A toy car that also flies needs a light wheel, the same at all four corners. Depths run inward from the finished wheel's outer face, which is the trim ring's; the part itself begins 2 mm deep.
- Axle: 2 mm steel with a knurled end, which must finish 4.2 mm deep. The wheel turns with it.
- The fixed bearing's face is 10.9 mm deep in front and 11.3 behind, 4.2 mm across. The hub may touch it but must not bind.
- Foam tyre: 40 mm outside, 8 wide, 30.2 mm bore. Its seat is 31.2 mm across and ends 5.4 mm deep, where it needs a shoulder 33 mm across.
- Trim ring, cemented on from outside: a flange 2 mm thick, whose bore is 26.2 mm where it meets the wheel, and a sleeve of 29.3 mm bore and 31.2 mm outside that reaches 3.85 mm deep.
- Load: 30 N up at the tyre's middle in a hard landing; 14 mN m from the axle.
- No gauges in assembly. 400,000 a year.

The wheel is moulded ABS, light and easy to cement. Its bore ends on a floor with a 1 mm hole, so pressing it home on the axle sets the 4.2 mm depth. The grip is only 0.03 mm, because ABS cracks under lasting stretch and the boss wall is 1.1 mm; a 3 mm taper leads the axle in. The boss ends 10.7 mm deep, 0.2 mm short of the front bearing, and at 4.2 mm across it rubs on a small face.

A lip 29.2 mm across takes the ring's sleeve. Behind it the rim continues the tyre's 31.2 mm seat to a 33 mm flange. That flange has a small flat for the gate, so the mark stays clear of the foam.

Instead of a heavier disc, ten curved spokes stand in five pairs. Each is two bars, 1.3 mm thick, one 0.7 mm behind the other and beside it. They look slit, yet they never overlap along the axle, so the mould opens straight without slides. If the two bars shared one upright edge, the mould's halves would rub on each other over the 0.7 mm between them, wear and let flash through. These faces need to lean 3° (0.7 × tan 3° = 0.037 mm), so the rear bars' edge stands 0.05 mm back from the front bars, measured square to the pair's axis. Where the bars slant most, at 30° to that axis, 0.05 × cos 30° = 0.043 mm is left, which gives 3.5°. In the last 0.3 mm before the lip, where the rear bars rise and join the front ones, the rising part keeps the shared edge, or a slit too thin for the mould's steel would part them.

The part in CadQuery (millimetres):

```python
"""Wheel. z = 0 is the trim ring's outer face and z points outward, so depths are negative."""

import math
import cadquery as cq

LIGHT_GRIP = 0.03
RING_D = 33
RING_BORE = 26.2
RING_T = 2
RING_SPIGOT = 3.9
RIM_D, RIM_T, RIM_W = 31.2, 1, 6.4
SPOKE_Z, SPOKE_T, SPOKE_GAP, SPOKE_PAIRS = -3.1, 1.3, 0.7, 5  # each spoke is two bars, one behind and beside the other
SPOKE = [(4.2, 1.3, 2.1), (8.5, 1.9, 2.1), (11.6, 3.2, 2.4), (14, 4.6, 2.4)]  # along the pair's axis, off it, width
SPOKE_STEP = 0.05  # from the front bars' edge to the rear bars', so that the mould's halves shut on a lean of 3 degrees or more
GATE_FLAT = 0.6  # on the inner flange; it keeps the gate's vestige off the tyre
NAVE_D, NAVE_BOSS_D, NAVE_L, NAVE_FLOOR = 9.6, 4.2, 10.7, -4.2
AXLE_D = 2


def level(z):
    return cq.Workplane("XY", origin=(0, 0, z))


def bore(d, z0, z1, lead=0.3):
    """A bore along z with a lead-in at z0."""
    way = math.copysign(1, z1 - z0)
    return (
        cq.Workplane("XZ")
        .polyline([(0, z0), (d / 2 + lead / 2, z0), (d / 2, z0 + way * lead), (d / 2, z1), (0, z1)])
        .close()
        .revolve(360, (0, 0, 0), (0, 1, 0))
    )


def spoke_bars(side, z, height, step=0):
    """The front bars (side 1), or the rear bars that run beside them (side -1), extruded from z; a step draws back the edge that they share."""
    pair = level(z)
    for way in (1, -1):
        shared, free = [
            [(x, way * (y + out * w / 2 + shift)) for x, y, w in SPOKE]
            for out, shift in ((0, side * step), (side, 0))
        ]
        pair = pair.spline(shared).lineTo(*free[-1]).spline(free[::-1]).close()
    pair = pair.extrude(height)
    bars = pair
    for i in range(1, SPOKE_PAIRS):
        bars = bars.union(pair.rotate((0, 0, 0), (0, 0, 1), i * 360 / SPOKE_PAIRS))
    return bars


inner, lip_r, rear = RIM_D / 2 - RIM_T, RING_BORE / 2, SPOKE_Z - SPOKE_T - SPOKE_GAP
back, nave_r, boss_r = rear - SPOKE_T, NAVE_D / 2, NAVE_BOSS_D / 2

front_bars = spoke_bars(1, SPOKE_Z, -SPOKE_T).intersect(
    level(SPOKE_Z).circle(inner - 0.2).extrude(-SPOKE_T)
)
rear_bars = spoke_bars(-1, rear, -SPOKE_T, SPOKE_STEP)
# without the step, so that it joins the front bars
joints = spoke_bars(-1, rear, SPOKE_GAP + 0.5).cut(
    level(rear).circle(lip_r - 0.3).extrude(SPOKE_GAP + 0.5)
)

rim = (
    cq.Workplane("XZ")
    .polyline([
        (lip_r + 0.06, -RING_T),
        (inner - 0.2, -RING_T),
        (inner, -RING_T - 0.45),
        (inner, -RING_SPIGOT),
        (RIM_D / 2, -RING_SPIGOT),
        (RIM_D / 2, RIM_T - RIM_W),
        (RING_D / 2, RIM_T - RIM_W),
        (RING_D / 2, -RIM_W),
        (inner + 0.04, -RIM_W),
        (inner - 0.02, -RING_SPIGOT - 0.9),
        (lip_r, SPOKE_Z - SPOKE_T - 0.1),
    ])
    .close()
    .revolve(360, (0, 0, 0), (0, 1, 0))
)
nave = (
    cq.Workplane("XZ")
    .polyline([
        (0, SPOKE_Z + 0.3),
        (nave_r - 0.3, SPOKE_Z + 0.3),
        (nave_r, SPOKE_Z + 0.05),
        (nave_r, back),
        (nave_r - 0.9, back),
        (nave_r - 1, NAVE_FLOOR),
        (boss_r + 0.1, NAVE_FLOOR),
        (boss_r, -NAVE_L),
        (0, -NAVE_L),
    ])
    .close()
    .revolve(360, (0, 0, 0), (0, 1, 0))
)

wheel = front_bars.union(rear_bars).union(joints).union(rim).union(nave)
wheel = wheel.cut(
    level(-RIM_W).center(RING_D / 2, 0).rect(2 * GATE_FLAT, RING_D).extrude(RIM_T)
)
wheel = wheel.cut(bore(AXLE_D - LIGHT_GRIP, -NAVE_L, NAVE_FLOOR))
wheel = wheel.cut(
    cq.Workplane(obj=cq.Solid.makeCone(AXLE_D / 2 + 0.03, (AXLE_D - LIGHT_GRIP) / 2, 3, cq.Vector(0, 0, -NAVE_L)))
)
wheel = wheel.cut(level(0).circle(0.5).extrude(-NAVE_L - 1))
wheel = wheel.cut(
    level(SPOKE_Z + 0.3).polarArray(3.2, 36, 360, SPOKE_PAIRS).circle(0.55).extrude(-0.4)
)

result = wheel
```
